The radar sled under a robot swings on a drawbar, and two stops limit how far it rises. Heights count from the top face of the rail on which each stop stands.

- Rail: 30 mm wide, with an 8.2 mm slot that takes an M6 nut; a screw may reach 9 mm into it.
- Drawbar: a floor of 3 mm sheet, with a slot of 28 x 24 mm (long way fore and aft) round each stop. At rest its top face is at 28 mm.
- Hinge: 260 mm ahead of the stop, at 51 mm.
- Lift must end between 11 and 12 degrees.
- A rubber ring, 30 mm outside and 6 high, sits round the foot to catch the sled's droop.
- If the robot grounds, each stop takes 820 N upward at its rim.
- It also takes pushes from the side.
- Twenty a year, outdoors.

A headed post through the drawbar's slot stops the lift and takes a side push as well. I turn it from 6061-T6 bar.

The head is 36 mm wide, so it can't pass the slot. The drawbar meets its rear rim, 277.5 mm behind the hinge. For 11.5 degrees the head's underside must stand at 51 + 277.5 tan 11.5° - 23 / cos 11.5° = 84 mm.

There the tilted sheet pushes up at 17.5 mm from the axis, and sideways with 820 tan 11.5° = 167 N. Together they bend the foot with about 28.4 N m. In a stem of 20 mm with a 6.6 mm bore that is 37 MPa.

The foot's grip matters more. To keep it from rocking over its edge, 9.5 mm from the axis, the screw must hold 28.4 / 0.0095 + 820 N = 3.8 kN, which an M6 at 5 kN gives. A 14 mm stem would need 5.2.

The bore runs through all 92 mm and is drilled from both ends. An M6 x 100 reaches 8 mm into the rail.

The model, in CadQuery:

```python
"""Sled stop. Stands on the tie rail and passes through the drawbar: its head ends the lift, the buffer at its foot the droop, and its stem takes a push from the side."""

import cadquery as cq

CLEAR = {3: 3.4, 4: 4.5, 6: 6.6, 8: 9}  # clearance holes by thread
SLED_STOP = (20, 84)
SLED_STOP_HEAD = (36, 92)
EDGE = 0.5  # every outer edge broken

head = (
    cq.Workplane("XY", origin=(0, 0, SLED_STOP[1]))
    .circle(SLED_STOP_HEAD[0] / 2)
    .extrude(SLED_STOP_HEAD[1] - SLED_STOP[1])
    .edges("%CIRCLE")
    .chamfer(EDGE)
)

stop = (
    cq.Workplane("XY")
    .circle(SLED_STOP[0] / 2)
    .extrude(SLED_STOP[1])
    .faces("<Z")
    .edges()
    .chamfer(EDGE)
    .union(head)
    .faces(">Z")
    .workplane(origin=(0, 0, SLED_STOP_HEAD[1]))
    .hole(CLEAR[6])
)

result = stop
```
